Mains, gas and data enter a travelling gantry through a cable chain lying along its floor track. This piece guides the chain through the 1,890 mm track section where its fixed end sits. Measure x from the track's middle, y from the section's middle and z from the floor, in mm.

- It rests on cross beams with their tops at z = 231, 80 wide, at y = ±225 and ±675.
- The chain is 150 wide and 48 high, centred on x = 163. Its upper run may lie on the lower one.
- The chain's end is held by two M6 screws at y = 602.5, 120 apart across the chain.
- Seven cables and hoses, up to 22 thick, leave sideways toward x = 0 between y = 655 and 780. Their centres run 24 above the chain's floor.
- The neighbouring sections carry the chain on at the same level.
- 50 a year, in grinding dust.

The chain needs a floor and two side walls, so this is a channel folded from 3 mm S235 after laser cutting, then welded to the cross beams. It is 156 mm wide inside, which leaves the chain 3 mm on each side. The stacked runs are 96 mm high, and the walls rise 112 mm above the floor, so they guide the upper run too.

Two 6.6 mm holes take the screws of the chain's end. The sheet is too thin for a good M6 thread, so nuts are welded beneath.

The cables leave by a window in the inner wall, 240 x 34 mm with 10 mm corners. It spans y = 600 to 840, wider than the row of cables. Its lower edge stays 11 mm above the floor, so the bend below remains whole. The channel is 1,888 mm long, which leaves a small gap to each neighbour.

The thickest cable runs only 2 mm above the window's lower edge, so a bare edge could chafe through to live cores. The edge is therefore deburred all round before folding, and rubber edge trim for 3 mm sheet covers its bottom and both ends. The trim is 2 mm thick, so the cable lies on rubber, and the chain keeps 1 mm of its 3 mm there. The trim's legs reach at most 8 mm past the edge, where the bend begins. It has no steel core, so it follows the 10 mm corners. One piece, 280 mm long, is glued on after welding and painting, before the cables go in. The top edge needs none, as it lies 10 mm above the thickest cable.

The model, in CadQuery:

```python
"""Feed trough. It takes the chain's fixed end; the cables leave by the window in its wall."""

import cadquery as cq

CLEAR = {3: 3.4, 4: 4.5, 5: 5.5, 6: 6.6, 8: 9, 10: 11, 12: 13.5, 16: 17.5, 20: 22}
SHORT, LONG = 1050, 1890
SECTIONS = [SHORT, *[LONG] * 7]
SECTION_Y = [sum(SECTIONS[:k + 1]) - length / 2 for k, length in enumerate(SECTIONS)]
DECK_Z = 231
DECK_T = 3
TROUGH_X, TROUGH_W, TROUGH_H = 163, 162, 115  # it guides both runs of the chain, one on the other
CHAIN_H = 48
LINK = 62.5
CHAIN_TAB = 40
X_CHAIN_LOWER = 97 * LINK
X_BEND_Y = 295
CHAIN_SCREW_PITCH, FED_SECTION = 120, 3
X_ANCHOR_Y = X_BEND_Y + X_CHAIN_LOWER + CHAIN_TAB / 2 - SECTION_Y[FED_SECTION]
SUPPLY_Y, SUPPLY_Z = 720, DECK_Z + DECK_T  # the window's middle in y and the floor's height in z
FEED_WINDOW = (240, 34, 10)  # the window's length, height and corner radius


def bend_radius(t):
    return t if t < 5 else 1.5 * t


def channel(w, h, t, length):
    """A sheet bent up at both sides, its floor on z = 0."""
    inside = (
        cq.Workplane("XY", origin=(0, 0, t))
        .box(w - 2 * t, length, h, centered=(True, True, False))
        .edges("|Y and <Z")
        .fillet(bend_radius(t))
    )
    return (
        cq.Workplane("XY")
        .box(w, length, h, centered=(True, True, False))
        .edges("|Y and <Z")
        .fillet(bend_radius(t) + t)
        .cut(inside)
    )


trough = channel(TROUGH_W, TROUGH_H, DECK_T, LONG - 2).translate((TROUGH_X, 0, DECK_Z))

anchor_holes = (
    cq.Workplane("XY", origin=(TROUGH_X, X_ANCHOR_Y, DECK_Z))
    .rarray(CHAIN_SCREW_PITCH, 1, 2, 1)
    .circle(CLEAR[6] / 2)
    .extrude(DECK_T)
)

# The window is deburred; rubber trim covers its bottom and ends, and is left off here
window_length, window_height, window_radius = FEED_WINDOW
window = (
    cq.Workplane("YZ", origin=(0, SUPPLY_Y, SUPPLY_Z + CHAIN_H / 2 + 4))
    .rect(window_length, window_height)
    .extrude(TROUGH_X)
    .edges("|X")
    .fillet(window_radius)
)

result = trough.cut(anchor_holes).cut(window)
```
